At the end of a vacuum transfer arm, this piece carries one 150 mm wafer, 0.675 mm thick and 27 g, with its centre 172 mm from the wrist axis; the arm works among traces of fluorine, and 120 pieces are needed a year. It hangs under a wrist plate that reaches 44 mm out and has M3 threads at x = 38, y = ±16 mm, and it passes a slit 222 mm wide that runs from 20 mm below to 12 mm above the plate's underside. Under the wafer's centre, three 3 mm pins on a 32 mm circle or a 30 mm round chuck rise up to 8.5 mm above that underside and stay up while the blade withdraws toward the wrist; with the arm folded, the shoulder pin, whose head is 6.8 mm across, and its screwdriver must also pass down through the blade at x = 88. An arm link 10 mm wide, its top 0.5 mm below the plate's underside, then runs out from the wrist axis at 60° to the blade.

The wafer must stay centred without a clamp, and the blade must pull away from raised pins. I mill it from 6061 aluminium and hard-anodise it against fluorine.

- **Nest:** a recess 1 mm deep, deeper than the wafer is thick. Its 45° wall starts at 75.2 mm radius, so it centres the wafer and keeps it from sliding.
- **Paddle:** 83 mm radius leaves a rim of almost 7 mm, and at 166 mm wide it clears the slit by 28 mm each side. The tip is cut off 72 mm beyond the centre.
- **Eye and mouth:** a 68 mm eye lets pins or chuck rise. A 44 mm mouth through the tip lets them out, with 7 mm each side of the chuck.
- **Shank:** 60 x 3 mm. It starts 26 mm from the wrist axis, where its rounded corner clears the folded link by 4 mm. Blade and wafer weigh about 1.5 N and bend it by about 0.1 mm.
- An 8 mm hole at x = 88 passes the pin's head and the screwdriver.

The part in OpenSCAD (millimetres):

```openscad
// Blade. The wrist axis is at x = y = 0. z = 0 is the blade's underside; the wrist plate's underside is at z = 3.

$fn = 240;

CLEAR_3 = 3.4;
WAFER_D = 150;
NEST_R = WAFER_D / 2 + 0.2;
PITCH = 380;
LINK = 120;
LINK_GAP = 32;
FOLDED = 120;
STRETCHED = 30;
ELBOW = [LINK * cos(FOLDED), LINK * sin(FOLDED)];
WRIST = 2 * ELBOW[0];
BLADE_L = PITCH - 2 * LINK * cos(STRETCHED);
BLADE_T = 2;
BLADE_RIM = 1;
BLADE_ROOT = 26;
BLADE_SCREWS = [[38, -16], [38, 16]];
// the pins and the aligner's chuck rise through the eye, and leave by the mouth
BLADE_W = 60;
PADDLE_R = 83;
PADDLE_TIP = 72;
PADDLE_EYE = 68;
PADDLE_MOUTH = 44;
PADDLE_FILLET = 4;
eps = 0.01;

module bore(d, start, end, at = [[0, 0]]) {
    for (p = at)
        translate([p[0], p[1], start - eps])
            cylinder(d = d, h = end - start + 2 * eps);
}

// A recess whose 45 degree wall centres the wafer and keeps it from sliding.
module wafer_nest(radius, floor, depth, x = 0) {
    translate([x, 0, floor])
        cylinder(r1 = radius, r2 = radius + depth + eps, h = depth + eps);
}

// Rounds every corner, inner and outer.
module rounded(r) {
    offset(r = -r) offset(delta = r)
        offset(r = r) offset(delta = -r)
            children();
}

module paddle() {
    shank = BLADE_L - BLADE_ROOT;
    rounded(PADDLE_FILLET)
        difference() {
            intersection() {
                union() {
                    circle(PADDLE_R);
                    translate([-shank, -BLADE_W / 2])
                        square([shank, BLADE_W]);
                }
                translate([-BLADE_L, -PADDLE_R - 1])
                    square([BLADE_L + PADDLE_TIP, 2 * PADDLE_R + 2]);
            }
            circle(d = PADDLE_EYE);
            translate([0, -PADDLE_MOUTH / 2])
                square([PADDLE_R, PADDLE_MOUTH]);
        }
}

// A round paddle, wider than the wafer, on a flat shank.
module blade_blank() {
    top = BLADE_T + BLADE_RIM;
    difference() {
        translate([BLADE_L, 0, 0])
            linear_extrude(height = top)
                paddle();
        bore(CLEAR_3, 0, top, BLADE_SCREWS);
        bore(8, 0, top, [[-WRIST - LINK_GAP, 0]]);  // the shoulder pin and its driver pass
    }
}

difference() {
    blade_blank();
    wafer_nest(NEST_R, BLADE_T, BLADE_RIM, BLADE_L);
}
```
